The mains wiring of a key duplicating machine hangs under the deck of its steel tray. A removable cover must shut it in from below. Positions are from the tray's left side and front; depths are below the deck's underside.

- Front and rear flanges: inner faces at 2 and 356 mm, lower edges 27 mm deep. Nothing may hang lower.
- Switch, breaker, glands and earth stud: between 229 and 285 mm from the left, up to 25.5 mm deep, along the whole length.
- Fixing: four M4 nuts in the deck, at 217 and 300 mm from the left, 62 and 310 mm from the front.
- In the way under the deck: a nut, 10 mm across flats, at (219, 28.5), and foot spacers, 10 mm across flats, at (304, 20) and (304, 346.5).
- No mechanical load; dust and chips on the bench. 400 a year.

The wiring runs from the front flange to the rear one, so the cover is a long channel with the tray's flanges as its ends. It is 353 mm long and leaves 0.5 mm at each end for fitting.

With no load to carry, 1 mm DC01 is enough, laser-cut, bent four times and zinc-plated. The channel is 65 mm wide outside, from 226 to 291 mm, which clears the switch and the glands. It is 27 mm deep, flush with the flanges' lower edges, and leaves 0.5 mm under the lowest fitting.

Ears 14 mm wide lie against the deck and take the four screws in 4.5 mm holes. They run only from 45 to 325 mm, because nearer the ends they would land on the nut and the foot spacers. There the side walls also stop 3 mm below the deck, so the cut removes the whole bend and not part of it.

CAD program (OpenSCAD, mm):

```openscad
// Electrical cover. x runs from the tray's left side, y from its front, z up from the bench: the deck's underside is at z = 30.

$fn = 96;

TRAY_W = 320;
TRAY_D = 358;
TRAY_T = 2;
DECK = 32;
RIM = 3;
UNDER_DECK = DECK - TRAY_T;
// cover under the wiring
DUCT_X = [226, 291];
DUCT_T = 1;
DUCT_EAR = 14;
DUCT_EAR_Y = [45, 325];
DUCT_SCREWS = [for (x = [DUCT_X[0] - 9, DUCT_X[1] + 9], y = [62, 310]) [x, y]];

eps = 0.01;

function arc(centre, r, from, to, steps = $fn / 4) =
    [for (i = [0:steps]) let (a = from + (to - from) * i / steps) centre + r * [cos(a), sin(a)]];

module block(x, y, z) {
    translate([x[0], y[0], z[0]])
        cube([x[1] - x[0], y[1] - y[0], z[1] - z[0]]);
}

// A channel with two flanges that lie against the underside of the deck.
module hat(x, y, ear, t) {
    x0 = x[0];
    x1 = x[1];
    top = UNDER_DECK;

    // bend centres: inner radius t, outer radius 2 * t
    ear_left = [x0 - t, top - 2 * t];
    floor_left = [x0 + 2 * t, RIM + 2 * t];
    floor_right = [x1 - 2 * t, RIM + 2 * t];
    ear_right = [x1 + t, top - 2 * t];

    section = concat(
        [[x0 - ear, top]],
        arc(ear_left, 2 * t, 90, 0),
        arc(floor_left, t, 180, 270),
        arc(floor_right, t, 270, 360),
        arc(ear_right, 2 * t, 180, 90),
        [[x1 + ear, top], [x1 + ear, top - t]],
        arc(ear_right, t, 90, 180),
        arc(floor_right, 2 * t, 360, 270),
        arc(floor_left, 2 * t, 270, 180),
        arc(ear_left, t, 0, 90),
        [[x0 - ear, top - t]]
    );

    translate([0, y[1], 0])
        rotate([90, 0, 0])
            linear_extrude(y[1] - y[0])
                polygon(section);
}

difference() {
    hat(DUCT_X, [TRAY_T + 0.5, TRAY_D - TRAY_T - 0.5], DUCT_EAR, DUCT_T);

    for (y = [[0, DUCT_EAR_Y[0]], [DUCT_EAR_Y[1], TRAY_D]])
        block([0, TRAY_W], y, [UNDER_DECK - 3 * DUCT_T, UNDER_DECK + eps]);

    // screws
    for (p = DUCT_SCREWS)
        translate([p[0], p[1], UNDER_DECK - DUCT_T - eps])
            cylinder(d = 4.5, h = DUCT_T + 2 * eps);
}
```
